We need a pinion for a small brushed motor, 80,000 a year. It turns at 8,600 rpm without load and passes 1.7 N mm at stall.

All distances run along the motor shaft from the motor's front face. The shaft is 2 mm in diameter and 10 mm long, with its last 4 mm knurled to 2.16 mm. The pinion drives a nylon crown gear at right angles: 27 teeth, module 0.5, 20 degrees, for a reduction of 3. The crown's teeth lie between 7.85 and 8.85 mm. Their tips are 1.95 mm from the shaft's centre line and their roots 3.0 mm.

The motor is slid into the gearbox with the pinion already on, through a 6.2 mm opening, and the teeth must find their mesh on the way. The gears are greased.

A reduction of 3 against 27 teeth leaves 9. So few teeth are weak at the root, so I shift the profile outward by 0.4 module. The tip diameter is 5.7 mm: it passes the 6.2 mm opening and leaves 0.15 mm to the crown's roots.

The pinion is 4 mm long and fills the knurled end of the shaft, from 6 to 10 mm. The crown's 1 mm of face then lies well inside it, and the motor's exact seat doesn't matter.

It is moulded in acetal, which is tough enough for a press fit and runs well on nylon. The bore is 1.98 mm, and the knurl cuts its own grooves in it. About 0.7 mm of wall remains between bore and tooth root. A chamfer at the motor end starts the pressing. At the free end the teeth are chamfered by 0.6 mm, which leaves 4.5 mm across their ends. That still overlaps the crown's teeth by 0.3 mm, so the ends can butt: push the motor in lightly and turn the crown, by one tooth at most, until they slip into mesh.

The model, in build123d:

```python
"""Motor pinion. z = 0 is its motor end, 6 mm from the motor's front face; z points to the free end."""

from math import acos, cos, pi, radians, sin, tan
from build123d import *

SIDES = (1, -1)
PIN_D = 2
KNURL_PRESS = 0.02
LEAD_IN = 0.3
MODULE, PRESSURE_ANGLE, BACKLASH, SHIFT, PINION_TIP_D = 0.5, 20, 0.08, 0.4, 5.7
ROOT_FLARE = 0.12  # slope by which a flank spreads below its base circle
LONG_TEETH = 0.25  # modules by which this pinion's root is cut deeper; gears of 30 teeth or more would get longer tips instead
SMALL_TEETH = 9
WHEEL_TEETH = 30
MOTOR_PINION_L = 4
TOOTH_CHAMFER = 0.6


def profile(points, plane=Plane.XZ):
    area = sum(a[0] * b[1] - a[1] * b[0] for a, b in zip(points, [*points[1:], points[0]]))
    with BuildSketch(plane) as sketch:
        with BuildLine():
            Polyline(*(points if area > 0 else points[::-1]), close=True)
        make_face()
    return sketch.sketch


def circles(centres, d, z=0, plane=Plane.XY):
    with BuildSketch(plane.offset(z)) as sketch:
        with Locations(*centres):
            Circle(d / 2)
    return sketch.sketch


def half_tooth(teeth, shift, r):
    """Half the angle that an involute tooth spans at radius r."""
    angle = radians(PRESSURE_ANGLE)
    local = acos(min(1, MODULE * teeth / 2 * cos(angle) / r))
    thickness = MODULE * (pi / 2 + 2 * shift * tan(angle)) - BACKLASH / 2
    return thickness / (MODULE * teeth) + tan(angle) - angle - tan(local) + local


def spur(teeth, z, shift=0.0, turn=0):
    """A spur gear's outline with a tooth on +x, turned on by turn."""
    pitch = MODULE * teeth / 2
    wheel = teeth >= WHEEL_TEETH
    root = pitch + MODULE * (shift - 1.25 - (0 if wheel else LONG_TEETH))
    tip = PINION_TIP_D / 2 if teeth == SMALL_TEETH else pitch + MODULE * (shift + 1 + (LONG_TEETH if wheel else 0))
    start = max(root, pitch * cos(radians(PRESSURE_ANGLE)))
    flank = (start, (start + tip) / 2, tip)

    def point(k, r, side):
        angle = radians(turn) + 2 * pi * k / teeth + side * (half_tooth(teeth, shift, r) + ROOT_FLARE * max(0, start - r) / r)
        return r * cos(angle), r * sin(angle)

    with BuildSketch(Plane.XY.offset(z)) as sketch:
        with BuildLine():
            for k in range(teeth):
                for side in SIDES:
                    ThreePointArc(*(point(k, r, side) for r in flank))
                    if start > root:
                        Line(point(k, root, side), point(k, start, side))
                Line(point(k, tip, -1), point(k, tip, 1))
                Line(point(k, root, 1), point(k + 1, root, -1))
        make_face()
    return sketch.sketch


def lead_in(d, z, way, x=0, y=0):
    """The chamfer at the mouth of a bore that runs from z the given way."""
    with BuildPart() as cone:
        extrude(circles([(x, y)], d + 2 * LEAD_IN, z), LEAD_IN + 0.1, dir=way, taper=45)
    return cone.part


def tooth_chamfer(r, z):
    """The ring that chamfers the upper ends of teeth with tip radius r, so that they find their mesh."""
    return profile([(r - TOOTH_CHAMFER, z), (r + 0.1, z), (r + 0.1, z - TOOTH_CHAMFER - 0.1)])


UP = (0, 0, 1)
ORIGIN = [(0, 0)]

with BuildPart() as pinion:
    extrude(spur(SMALL_TEETH, 0, SHIFT), MOTOR_PINION_L)
    revolve(tooth_chamfer(PINION_TIP_D / 2, MOTOR_PINION_L), Axis.Z, mode=Mode.SUBTRACT)
    extrude(circles(ORIGIN, PIN_D - KNURL_PRESS), MOTOR_PINION_L, mode=Mode.SUBTRACT)
    add(lead_in(PIN_D - KNURL_PRESS, 0, UP), mode=Mode.SUBTRACT)

result = pinion.part
```
